We need the inner of two brushes that pick a voltage off the bared turns of a ring transformer, in oil at up to 85 °C. Together they carry 15.8 A; the outer one has 76.5 mm² of face.

The turns are radial, 1.5 degrees apart, each with a bare face 1.6 mm wide. Your brush covers radii 85 to 103 mm. It may touch two turns at once but never three, and this must hold until it is worn by 10 mm.

It slides upright in a guide of 18.1 mm radially by 8.1 across, which begins 3 mm above the track. The guide's outward corner on the anticlockwise side, seen from above, is filled by 2 mm. A spring of 8.5 mm outside diameter pushes from above, in a 9 mm bore down the guide's middle, against a stop 50 mm over the track. It gives 2.3 N at 20 mm length and 1.4 N at 30 mm. A 1.5 mm² flexible lead comes down through the spring. Plan for 600 a year.

The contact may span two turns but not three, and the turns spread apart with radius. So the lower 15 mm is a tapered blade, 2.6 mm wide at radius 85 and 3.5 mm at 103. Three turns would need 2 × 2.225 - 1.6 = 2.85 mm at radius 85, and 3.79 mm at 103. The section is the same all the way up, so wear doesn't change the contact.

The blade stays well below these widths because the brush can turn in its guide. The cut corner leaves the head 16 mm to bear on, so the guide's 0.1 mm of play lets it turn until the blade's ends stand 0.1 × 18 / 16 = 0.11 mm out of line. From corner to opposite corner, the room to the outer turns is 0.125 + 0.145 = 0.27 mm. A blade 0.2 mm wider would have only 0.025 + 0.045 = 0.07 mm, which is 0.04 mm too little, and could touch three turns.

The face is 18 × 3.05 = 54.9 mm². Shared by area with the outer brush, it carries 6.6 A, or 12.0 A/cm². The copper really touched is less, so a heat run has to confirm it.

The upper 15 mm is a head of 18 × 8 mm that fills the guide, with a 2 mm corner cut off so that it goes in only one way. After 10 mm of wear, 5 mm of blade is left and the head is still 2 mm inside the guide. A total length of 30 mm leaves the spring its 20 mm.

The brush is milled from graphite. A hole 3 mm wide and 8 deep in the top takes the lead.

The model, in CadQuery:

```python
"""Inner track brush: a blade that keeps its shape as it wears, 12.0 A/cm2 at full load.

The origin lies on the track at radius 94; x runs outward, y anticlockwise seen from above, z up.
"""

from math import radians
import cadquery as cq

RING_TURNS = 220
BARE_FACE = 1.6
RING_OD = 238
FORM_PLAY = 1  # between the ring's core and the form that its turns are wound on
FORM_OD = RING_OD + 2 * FORM_PLAY
FORM_T = 3
WIRE_OUT = 2.5
WOUND_ARC = 330
TURN_PITCH = WOUND_ARC / RING_TURNS
TRACK_RAMP = (78, 85)
TRACK_EDGE = 3
WINDING_R = FORM_OD / 2 + FORM_T + WIRE_OUT
TRACK_R = (TRACK_RAMP[1] + WINDING_R - TRACK_EDGE) / 2
BRUSH_W, BRUSH_PITCH = {"track": 18, "collector": 12}, {"track": 19.5, "collector": 14}
BRUSH_T = 8
BRUSH_L = 30
BLADE_ROOM = 0.3  # under the width that touches three turns, as the brush can turn in its guide
BRUSH_KEY = 2
BLADE_L = 15
PIGTAIL_HOLE = (3, 8)


def mirrored(points):
    return [(x, -y) for x, y in points[::-1]]


def brush_corners(kind, side, play=0):
    """Section of the inner (-1) or outer brush. On the track one corner is cut off, so that each fits only its own guide, one way round."""
    x, y = side * (BRUSH_W[kind] + play) / 2, (BRUSH_T + play) / 2
    return [(-x, -y), (x, -y), (x, y)] + ([(side * BRUSH_KEY - x, y), (-x, y - BRUSH_KEY)] if kind == "track" else [(-x, y)])


def blade_edge(side):
    """One face of a blade, at its two ends. The blade widens with the turns' pitch, and stays too narrow to touch three of them, even when turned by its guide's play."""
    middle = TRACK_R + side * BRUSH_PITCH["track"] / 2
    ends = (-BRUSH_W["track"] / 2, BRUSH_W["track"] / 2)
    return [(x, round(2 * (middle + x) * radians(TURN_PITCH) - BARE_FACE - BLADE_ROOM, 1) / 2) for x in ends]


kind = "track"
side = -1

start = BLADE_L if kind == "track" else 0
brush = (
    cq.Workplane("XY", origin=(0, 0, start))
    .polyline(brush_corners(kind, side))
    .close()
    .extrude(BRUSH_L - start)
)
if kind == "track":
    blade = (
        cq.Workplane("XY")
        .polyline(mirrored(blade_edge(side)) + blade_edge(side))
        .close()
        .extrude(BLADE_L)
    )
    brush = brush.union(blade)

result = brush.faces(">Z").workplane(origin=(0, 0, 0)).hole(*PIGTAIL_HOLE)
```
